This is the body of the brush roller in a robot vacuum cleaner. It turns at 1,275 rpm and lifts out for cleaning. Positions are along its axis from the robot's centre plane.

- It lies in a well from -78.3 to 68.3 mm, of radius 22.5.
- Drive: a slot 7.4 × 3.3 mm that begins at 70.6 and is 6.7 deep. Peak torque is 0.15 N m.
- To come out, the roller first moves 4.2 mm away from the slot. The well's end wall has a gap there for the drive end, about 9 mm wide and open on the side where the roller comes out.
- Idle end: a knurled 3 mm steel pin, 14 long, which must project to -79.5. Its bearing begins at -74.5.
- It carries two bought strip brushes with backs 3 wide and 126 long, set 1.2 mm from the axis.
- It also carries two soft blades that reach radius 20.5 and must not peel off.
- Hair must be kept away from both ends.
- 200,000 a year.

Brushes and blades alternate every quarter turn, which gives the core a cross-shaped section. Two bars hold 3.24 mm grooves for the bonded strips. Two flat fins, 2.4 mm thick and reaching radius 12, carry the blades.

The material is ABS, injection moulded, with the blades moulded on afterwards. Twelve 2.4 mm holes in each fin let the soft material flow through and lock itself.

The drive end is a 7 × 3 mm tang that reaches 74.5. It enters the slot by 3.9 mm, so the 4.2 mm of withdrawal frees it. At 0.15 N m its torsional stress is about 150 / (0.25 × 7 × 3²) = 9.5 MPa, which ABS bears.

The idle end has a 2.95 mm hole, 8 deep, for the pin. Flanges 28 mm across at both ends hold hair back from the bearings. Fins and tang meet them with small radii.

The model, in FreeCAD:

```python
"""Roller core. Built along y, with its two bristle grooves up and down."""

import math
import FreeCAD as App
import Part
from FreeCAD import Vector

SIDES = (-1, 1)
DRAFT = 0.55
ROOT_R, SMALL_ROOT_R = 1, 0.6  # inside corners between bars and fins, and at the flanges
PIN_SEAT = 2.95  # of a knurled 3 mm pin
ROLLER_Y = (-73.5, 67.5)
ROLLER_CASE_Y = 70.5
TANG = (7, 3)


def tan(degrees):
    return math.tan(math.radians(degrees))


def disc(d, y0, y1):
    """A cylinder along y."""
    cylinder = Part.makeCylinder(d / 2, y1 - y0)
    cylinder.Placement = App.Placement(Vector(0, y1, 0), App.Rotation(Vector(1, 0, 0), 90))
    return cylinder


def prism(x0, x1, y0, y1, start, end):
    """The rectangle extruded from one height to another, narrowing by the draft as it goes."""
    way = math.copysign(1, end - start)
    height = abs(end - start)
    inset = height * tan(DRAFT)
    z0, z1 = sorted((-way * y0, -way * y1))
    wedge = Part.makeWedge(x0, 0, z0, z0 + inset, x0 + inset, x1, height, z1, z1 - inset, x1 - inset)
    wedge.Placement = App.Placement(Vector(0, 0, start), App.Rotation(Vector(1, 0, 0), 90 * way))
    return wedge


def flange(y0):
    """A disc that is thickest at z = 0 and narrows by the draft up and down."""
    y1, inset = y0 + FLANGE_T, 15 * tan(DRAFT)
    outline = [(y0, 0), (y0 + inset, -15), (y1 - inset, -15), (y1, 0), (y1 - inset, 15), (y0 + inset, 15), (y0, 0)]
    profile = Part.Face(Part.makePolygon([Vector(-15, y, z) for y, z in outline]))
    return disc(28, y0 - 1, y0 + 3).common(profile.extrude(Vector(30, 0, 0)))


STRIP_W, STRIP_Z = 3, (1.2, 6.5)
FLANGE_T, CORE_END, CORE_D = 1.8, 9, 7.5
FIN_R = 12
FIN_T = 2.4
BLADE_ROOT = 7
BLADE_KEYS = 12
BLADE_KEY_D = 2.4


def blade_keys():
    """Holes through the fins, which the blades' rubber fills."""
    first, last = ROLLER_Y[0] + 7, ROLLER_Y[1] - 7
    return [(side * (BLADE_ROOT + FIN_R) / 2, first + k * (last - first) / (BLADE_KEYS - 1)) for side in SIDES for k in range(BLADE_KEYS)]


left, right = ROLLER_Y
half = STRIP_W / 2

bars = [prism(-half - 2.2, half + 2.2, left + CORE_END, right - 1, 0, side * 8) for side in SIDES]

# fins that carry the blades
fins = Part.makeBox(2 * FIN_R, right - left - 2, FIN_T, Vector(-FIN_R, left + 1, -FIN_T / 2))
fins = fins.cut([Part.makeCylinder(BLADE_KEY_D / 2, FIN_T, Vector(x, y, -FIN_T / 2)) for x, y in blade_keys()])

hub = disc(CORE_D, left, left + CORE_END + 1)
flanges = [flange(y0) for y0 in (left, right - FLANGE_T)]  # flanges against hair
tang = Part.makeBox(TANG[0], ROLLER_CASE_Y + 4 - (right - 1), TANG[1], Vector(-TANG[0] / 2, right - 1, -TANG[1] / 2))

core = fins.multiFuse(bars + [hub, tang] + flanges).removeSplitter()

# where bars meet fins
roots = [
    e for e in core.Edges
    if e.Length > 50 and abs(e.CenterOfMass.x) < half + 2.5 and abs(abs(e.CenterOfMass.z) - FIN_T / 2) < 0.01
]
core = core.makeFillet(ROOT_R, roots)

# where fins, bars and tang meet the flanges
flange_faces = (left + FLANGE_T, right - FLANGE_T, right)
small_roots = [
    e for e in core.Edges
    if isinstance(e.Curve, Part.Line)
    and e.BoundBox.XLength > 6
    and abs(e.CenterOfMass.z) > 1
    and any(abs(e.CenterOfMass.y - y) < 0.2 for y in flange_faces)
]
core = core.makeFillet(SMALL_ROOT_R, small_roots)

# bristle grooves
for side in SIDES:
    core = core.cut(prism(-half - 0.12, half + 0.12, left + CORE_END + 2, right - 3, side * 8, side * STRIP_Z[0]))

# pin hole with a lead-in at the mouth
lead = 0.3
pin = Part.Face(Part.makePolygon([
    Vector(0, left, 0),
    Vector(PIN_SEAT / 2 + lead, left, 0),
    Vector(PIN_SEAT / 2, left + lead, 0),
    Vector(PIN_SEAT / 2, left + 8, 0),
    Vector(0, left + 8, 0),
    Vector(0, left, 0),
])).revolve(Vector(0, 0, 0), Vector(0, 1, 0), 360)
core = core.cut(pin)

result = core
Part.show(result)
```
